In each large joint drive of a walking machine, a motor driver's power transistors must shed heat into the aluminium rear cap, 5.8 mm behind their board. The board is 88 mm across, its transistors lie round a radius of 33 mm on the side opposite the cable's plug, and the cap has screw posts within 21 mm of the centre and a wall at 44.5 mm radius. The part between them must insulate electrically, follow uneven component heights, stand running shocks and come away for repair; 900 are needed a year.

The gap is wide and uneven, and the board must come off again, so a soft, self-adhesive silicone sheet fills it. It is die-cut, since the outline is flat and 900 a year repay a simple steel-rule die.

The pad is 6 mm thick for a 5.8 mm gap, so it is pressed lightly even where there are no components, and more over the transistors. It covers a ring sector from 27.3 to 43 mm radius, 156° wide, centred opposite the plug. That spans the transistors' radius, clears the posts by over 6 mm and leaves 1.5 mm to the cap's wall. The corners are rounded to 2 mm.

The area is about 1,500 mm². With a filled grade of 3 W/m K, 6 mm of it gives about 1.3 K/W if heat enters over the whole area. That is the lower limit: the transistors cover only part of the pad, and straight through, 100 mm² of it has 20 K/W. The true figure hangs on how far the board's copper and the pad spread the heat, and is to be confirmed by the transistors' temperature on a loaded drive.

The model, in CadQuery:

```python
"""Leg thermal pad."""

import math
import cadquery as cq

board_od = 88
pad = 6


def polar(radius, angle):
    return radius * math.cos(math.radians(angle)), radius * math.sin(math.radians(angle))


reach = board_od
sector = (
    cq.Workplane("XY")
    .polyline([(0, 0), polar(reach, 102), polar(reach, 150), polar(reach, 210), polar(reach, 258)])
    .close()
    .extrude(pad)
)

result = (
    cq.Workplane("XY")
    .circle(board_od / 2 - 1)
    .circle(0.31 * board_od)
    .extrude(pad)
    .intersect(sector)
    .edges("|Z")
    .fillet(2)
)
```
